A bought robot wheel has to be centred on its axle and driven by it. Distances count outward from the wheel's outer face. The wheel's centre is 28.7 mm thick, with a 22.2 mm bore and six M5 holes on a 47.6 mm circle; another part enters the bore 4 mm from the far side. The axle is 7.99 mm across and has a flat, 3.5 mm from its axis and 6 mm long, centred at 10 mm. A bearing faces the wheel at 15.9 mm; its inner ring is 10.6 mm across and turns with the axle, while its outer ring stands still. The wheel carries 59 N and up to 1.35 N m. Four hubs are made a year, and the part should also set the wheel's distance from the bearing.

Only one bore should have to fit the axle, so this hub carries the whole wheel. Its 22.1 mm spigot reaches 22 mm into the wheel, and with the barrel outside it guides the axle over 37.9 mm. That keeps the wheel from tilting and still leaves 2.7 mm to the part on the other side.

It is turned from 6061-T6. Spigot, flange face and bore are cut in one chucking, so they run true to each other.

A 56 x 2.5 mm flange takes the six M5 bolts. At 1.35 N m they share 57 N at their circle, under 10 N each.

The 22 mm barrel ends 15.9 mm out in a small nose, 10.6 mm across, which touches only the bearing's turning ring. A radial M4 thread at 10 mm meets the axle's flat. It lies midway between two bolt holes, where a key can pass the nuts.

The part in CadQuery (millimetres):

```python
"""Hub. Its long spigot carries the wheel, so that one bore alone fits the axle."""

import math
import cadquery as cq

HEAD = 18
WALL = 1.5
POST_WIDTH = HEAD + WALL  # a post of the robot's frame: two lengths of profile nested into a box
WIDTH = 500
CORNER_X, INNER_X = WIDTH / 2 - WALL - POST_WIDTH / 2, 145.75
WHEEL_X = (CORNER_X + INNER_X) / 2
BOSS_WIDTH = 28.7
WHEEL_BORE, BOLT_CIRCLE, WHEEL_BOLTS, BOLT_HOLE = 22.2, 47.6, 6, 5.3
AXLE_D = 8
INNER_RING = 10.6
HOLDER_HEAD = 6.5
HUB_D, FLANGE_D, FLANGE, HUB_FILLET, NOSE, HUB_SCREW_AT = 22, 56, 2.5, 1, 0.5, 10
SPIGOT_D = WHEEL_BORE - 0.1
SPIGOT = 22
HUB_LENGTH = CORNER_X - WHEEL_X - POST_WIDTH / 2 - HOLDER_HEAD - BOSS_WIDTH / 2
BREAK = 0.4  # lead-in on bores and shaft ends


def polar(radius, angle):
    return radius * math.cos(math.radians(angle)), radius * math.sin(math.radians(angle))


WHEEL_HOLES = [polar(BOLT_CIRCLE / 2, 360 * k / WHEEL_BOLTS) for k in range(WHEEL_BOLTS)]


def screw_hole(d, z):
    """A radial tapped hole, from the axis along +x."""
    return cq.Workplane("YZ", origin=(0, 0, z)).circle(d / 2).extrude(20)


def at(edge, radius, z):
    return abs(edge.radius() - radius) + abs(edge.Center().z - z) < 0.01


spigot, barrel, nose = SPIGOT_D / 2, HUB_D / 2, INNER_RING / 2
hub = (
    cq.Workplane("XZ")
    .polyline([
        (AXLE_D / 2, -SPIGOT), (spigot, -SPIGOT), (spigot, 0), (FLANGE_D / 2, 0), (FLANGE_D / 2, FLANGE), (barrel, FLANGE), (barrel, HUB_LENGTH - NOSE),
        (nose + NOSE, HUB_LENGTH - NOSE), (nose, HUB_LENGTH), (AXLE_D / 2, HUB_LENGTH),
    ])
    .close()
    .revolve(360, (0, 0, 0), (0, 1, 0))
)
hub = (
    hub.edges("%CIRCLE")
    .filter(lambda e: e.Center().z < 1 - SPIGOT or e.radius() < nose - 1 or e.radius() > FLANGE_D / 2 - 1 or at(e, barrel, HUB_LENGTH - NOSE))
    .chamfer(BREAK)
)
hub = hub.edges("%CIRCLE").filter(lambda e: at(e, barrel, FLANGE)).fillet(HUB_FILLET)
hub = hub.cut(cq.Workplane("XY").pushPoints(WHEEL_HOLES).circle(BOLT_HOLE / 2).extrude(FLANGE))
hub = hub.cut(screw_hole(4, HUB_SCREW_AT).rotate((0, 0, 0), (0, 0, 1), 180 / WHEEL_BOLTS))

result = hub
```
